This bar closes the tail of a telescope mount's base frame, outdoors in a desert shelter. It joins two legs of 40 × 80 mm box section standing on edge, whose inner faces are 270 mm apart at the bar's centre line and close in toward the rear at 17° each. A levelling jack stands 30 mm in front of the bar's front face, on a lug 70 mm wide and 12 mm thick, and carries about 350 N. On the rear face hangs an electrical box held by four M4 studs, at 90 mm to each side of the middle and 26 mm above and below mid-height; they reach 6 mm past the box's wall. Four bars are needed a year.

The bar has to tie the legs, resist the twist from the jack and give the box firm threads. Box section of 40 × 80 mm in S235 matches the legs' height, so the joints can be welded all round, and a closed tube resists the 350 N acting 50 mm from its centre line.

The wall is 4 mm because the studs screw straight into it: M4 has a 0.7 mm pitch, so 4 mm gives more than five turns, where 2 mm would give fewer than three. This saves weld nuts. The four holes are tapped right through.

Both ends are sawn at 17° to lie flat on the legs, with 270 mm on the centre line. Welding closes the tube, so a 4 mm vent in the middle of the underside lets hot air out and water drain. The bar is painted with the frame.

CAD program (CadQuery, mm):

```python
"""Rear bar: x runs along the centre line from one end, not from the middle; y points to the rear, and z up from mid-height."""

from math import radians, tan
import cadquery as cq


def tand(angle):
    return tan(radians(angle))


def grid(xs, ys):
    return [(x, y) for x in xs for y in ys]


def both(size):
    return (-size, size)


VENT = 4  # in closed tubes
BASE_W, BASE_H, BASE_R = 40, 80, 2
LEG_ANGLE = 17
REAR_BAR_Y, REAR_BAR_WALL = 376, 4
BAR_HALF = 250
BOX_POSTS = grid(both(90), both(26))
POST_THREAD = 4


def bar_half(y):
    return BAR_HALF - y * tand(LEG_ANGLE)


middle = bar_half(REAR_BAR_Y)
front_half = bar_half(REAR_BAR_Y - BASE_W / 2)
rear_half = bar_half(REAR_BAR_Y + BASE_W / 2)

# A sawn length of box section
stock = 2 * (middle + BASE_H)
bore = cq.Workplane("XY").box(stock, BASE_W - 2 * REAR_BAR_WALL, BASE_H - 2 * REAR_BAR_WALL)
section = cq.Workplane("XY").box(stock, BASE_W, BASE_H).edges("|X").fillet(BASE_R).cut(bore)
mitres = (
    cq.Workplane("XY")
    .polyline([
        (-front_half, -BASE_W / 2),
        (front_half, -BASE_W / 2),
        (rear_half, BASE_W / 2),
        (-rear_half, BASE_W / 2),
    ])
    .close()
    .extrude(BASE_H, both=True)
)
bar = section.intersect(mitres).translate((middle, 0, 0))

# Vent in the underside
vent = cq.Workplane("XY", origin=(middle, 0, -BASE_H / 2)).circle(VENT / 2).extrude(REAR_BAR_WALL)

# Threads for the box posts, through the rear wall
threads = (
    cq.Workplane("XZ", origin=(middle, BASE_W / 2, 0))
    .pushPoints(BOX_POSTS)
    .circle(POST_THREAD / 2)
    .extrude(REAR_BAR_WALL)
)

result = bar.cut(vent).cut(threads)
```
